A mobile robot backs up to its dock and charges through two of these, one for each pole. Datum: the front face of the insulating plate that carries them.

- Current 4 A at 29 V.
- The two sit one above the other, 22 mm apart between centres, in a shell window 100 wide and 44 high.
- Sprung dock pads, 10 mm wide, press on the front with about 10 N. The robot may stop 30 mm off to either side.
- The bumper's face lies 14 mm out from the datum and must touch a wall first.
- M3 screws come through the plate from behind, 30 mm to each side of the middle, and reach 4 mm past it.
- A lead comes through the plate's middle and is soldered on.
- Indoor air, thousands of dockings.
- 600 a year.

Sideways error at the dock sets the length. A 10 mm pad that is 30 mm off needs 35 mm of bar to each side, and 84 mm gives 42.

I saw it from 9.525 mm square brass bar. C360 drills and taps cleanly and takes solder, and nickel plating keeps the face from tarnishing. A section of 91 mm² carries 4 A without noticeable heat.

The same 9.525 mm sets how far it stands out: 4.5 mm short of the bumper's face, so a wall meets the bumper first. Between the two poles 12.5 mm stay free.

All holes are blind and come from behind, so the front is one plain contact face. Two M3 threads, 7 mm deep, take the screws with 3 mm to spare. The middle hole, 2.5 mm wide and also 7 mm deep, holds the lead for soldering.

The model, in CadQuery:

```python
"""Contact bar. Its back is z = 0; the lead is soldered in the middle hole."""

import cadquery as cq

CONTACT_SCREW_X = 30
CONTACT_BAR = (84, 9.525, 9.525)  # length, height, depth; it ends 4.5 short of the bumper's face
CONTACT_HOLE = (2.5, 7)  # for the lead; diameter and depth

result = (
    cq.Workplane("XY")
    .box(*CONTACT_BAR, centered=(True, True, False))
    .pushPoints([(CONTACT_SCREW_X, 0), (-CONTACT_SCREW_X, 0)])
    .circle(3 / 2)
    .pushPoints([(0, 0)])
    .circle(CONTACT_HOLE[0] / 2)
    .cutBlind(CONTACT_HOLE[1])
)
```
